A robot's shoulder has two motor joints whose axes cross at right angles. This link is turned by the first and holds the second. The crossing is the datum.

- First joint: a turned cup, 86 mm outside, faces the datum along the first axis with its rim 79 mm away. Its socket is 76 mm across and 14 deep. Halfway down are six countersunk M4 holes, at 30, 90, 150, 210, 270 and 330 degrees from the top toward the front, and four 4 mm pin holes, at 10, 110, 190 and 290. The spring pins are 10 mm long and end 0.3 mm under the cup's surface.
- Second joint: its mounting flange, 96 mm across with sixteen M3 screws on a 90 mm circle, lies in the plane of the first axis. The reducer stands behind it. The motor, 81 mm across, passes through to the front.
- Covers leave 23 mm to front and rear of the first axis, and are up to 115 mm wide.
- A 6 mm bundle of leads passes from the cup to the front of the second joint, out of sight.
- Either joint gives 157 N m at peak. Holding a load takes 97 N m.
- 200 a year.

It is a thin ring with a hollow neck, which would be mostly chips if milled. I cast it in A356 by the lost-wax process, heat-treat it to T6, and machine only the seat, the spigot and the holes.

The drum is 104 mm across and 44 wide, so it swings between the covers with 1 mm on each side. Its wall is 3 mm. Inside, an 8 mm ring takes the sixteen M3 threads, with an 81 mm bore for the motor.

The neck is 80 mm high and 42 thick. The drum's wall runs on across it and ties the neck to the seat. Only a 24 by 9.5 mm window in front of the seat lets the leads through. A 12 mm blend softens the corner between neck and drum. I estimate 72 MPa there when holding a load, still to be tested.

The spigot's wall is 6 mm. The pins reach in to 43 - 0.3 - 10 = 32.7 mm from the axis, which is 5.2 mm into that wall. At peak, each of the four bears 157 / 0.038 / 4 = 1.03 kN, or 1,030 / (4 x 5.2) = 50 MPa on it.

The part in FreeCAD (millimetres):

```python
"""Shoulder housing."""

import math
import FreeCAD as App
import Part
from FreeCAD import Vector

SPIGOT_FIT = 0.14  # play of the spigot in its socket, on the diameter
LEAD_IN = 0.5
GAP = 0.5  # between the cup's rim and the flange
SHOULDER_X = 303

# the cartridge that the housing holds
MOUNT_CIRCLE = 96 - 6
MOUNT_SCREWS = 16
SEAT_BORE = 76 + 5
HOUSING_FLANGE, SEAT_RING = 6, 8
SHOULDER_SEAT_DEPTH = 34 + HOUSING_FLANGE

J1_X = 176  # output faces: J1 from the robot's middle, the others from their link's origin
J2_Y = 40
DRUM_WALL = 3
SPIGOT_WALL = 6
CUP = (86, 76, 48, 14)  # twist cup: outside, bore, length, depth of the socket
CUP_PINS = (10, 110, 190, 290)
SHOULDER_DRUM, SHOULDER_WIDTH, SHOULDER_NECK, SHOULDER_FLANGE = 104, 44, 80, 4
SHOULDER_BLEND, SHOULDER_WAY = 12, 24  # where the neck meets the drum; the cable's way through the drum's wall
X, Y = Vector(1, 0, 0), Vector(0, 1, 0)
TURN = {"x": App.Rotation(Vector(1, 1, 1), 120), "y": App.Rotation(X, -90)}
WAYS = {"x": X, "y": Y}
SOCKET_X = J1_X + CUP[2] - SHOULDER_X  # where the shoulder housing meets its cup


def rod(d, axis, start, end):
    cylinder = Part.makeCylinder(d / 2, end - start)
    cylinder.Placement = App.Placement(WAYS[axis] * start, TURN[axis])
    return cylinder


def turned(points, axis):
    """Revolves corners (x, y) about the x or y axis."""
    corners = [Vector(x, y, 0) for x, y in points]
    face = Part.Face(Part.makePolygon(corners + corners[:1]))
    return face.revolve(Vector(0, 0, 0), WAYS[axis], 360)


def spigot():
    """The end of a casting that goes into a twist cup; it runs on past the cup's rim by the gap."""
    _, bore, length, socket = CUP
    r = (bore - SPIGOT_FIT) / 2
    end, rim = SOCKET_X - socket, SOCKET_X + GAP
    return turned([(end, 0), (end, r - LEAD_IN), (end + LEAD_IN, r), (rim, r), (rim, 0)], "x")


def shoulder_cores():
    """The rooms behind and in front of the seat, and in the neck. The drum's wall runs on across the neck and ties it to the seat; the cable passes in front of the seat."""
    room, bore = SHOULDER_DRUM / 2 - DRUM_WALL, SEAT_BORE / 2
    seat = J2_Y - SHOULDER_SEAT_DEPTH
    front = seat - SEAT_RING
    rooms = turned([(0, -J2_Y), (room, -J2_Y), (room, front), (bore, front), (bore, seat - LEAD_IN),
                    (bore + LEAD_IN, seat), (room, seat), (room, J2_Y), (0, J2_Y)], "y")

    d = CUP[1] - 2 * SPIGOT_WALL
    half = SHOULDER_WIDTH / 2 - 4.5
    slab = Part.makeBox(-SOCKET_X, 2 * half, 2 * SHOULDER_NECK, Vector(SOCKET_X, -half, -SHOULDER_NECK))
    neck = rod(d, "x", SOCKET_X, 0).common(slab)
    neck = neck.cut(rod(SHOULDER_DRUM, "y", -J2_Y, J2_Y))
    neck = neck.fuse(rod(d, "x", SOCKET_X - 30, SOCKET_X))

    way = Part.makeBox(-SOCKET_X, front + half, SHOULDER_WAY, Vector(SOCKET_X, -half, -SHOULDER_WAY / 2))
    way = way.makeFillet(3, [e for e in way.Edges if e.BoundBox.XLength > 1])
    way = way.cut(rod(2 * room, "y", -J2_Y, J2_Y))
    return rooms, neck.fuse(way).removeSplitter()


def shoulder_body():
    half, r = SHOULDER_WIDTH / 2, SHOULDER_DRUM / 2
    body = rod(SHOULDER_NECK, "x", SOCKET_X + SHOULDER_FLANGE, 0)
    body = body.fuse(rod(SHOULDER_DRUM, "y", -SHOULDER_NECK, SHOULDER_NECK)).removeSplitter()
    seam = [e for e in body.Edges if not isinstance(e.Curve, (Part.Line, Part.Circle))]
    body = body.makeFillet(SHOULDER_BLEND, seam)
    body = body.common(Part.makeBox(-SOCKET_X, 2 * half - 2, 2 * SHOULDER_DRUM,
                                    Vector(SOCKET_X, 1 - half, -SHOULDER_DRUM)))
    drum = turned([(0, -half), (r - 1, -half), (r, 1 - half), (r, half - 1), (r - 1, half), (0, half)], "y")
    body = body.fuse(drum).removeSplitter()
    flange = rod(CUP[0], "x", SOCKET_X + GAP, SOCKET_X + SHOULDER_FLANGE)
    return body.multiFuse([spigot(), flange]).removeSplitter()


def shoulder_housing_holes():
    holes = []
    # M3 through the seat
    seat = J2_Y - SHOULDER_SEAT_DEPTH
    for k in range(MOUNT_SCREWS):
        a = math.radians((k + 0.5) * 360 / MOUNT_SCREWS)
        place = Vector(MOUNT_CIRCLE / 2 * math.cos(a), seat + 1, MOUNT_CIRCLE / 2 * math.sin(a))
        holes.append(Part.makeCylinder(3 / 2, SEAT_RING + 2, place, -Y))
    # M4 screws and 4 mm pins through the spigot's wall
    inside = CUP[1] / 2 - SPIGOT_WALL - 2
    for angle in [30 + 60 * k for k in range(6)] + list(CUP_PINS):
        a = math.radians(angle)
        out = Vector(0, -math.sin(a), math.cos(a))
        place = X * (SOCKET_X - CUP[3] / 2) + out * inside
        holes.append(Part.makeCylinder(4 / 2, SPIGOT_WALL + 3, place, out))
    return holes


part = shoulder_body()
for core in shoulder_cores():
    part = part.cut(core)
part = part.cut(shoulder_housing_holes())

result = part.removeSplitter()
Part.show(result)
```
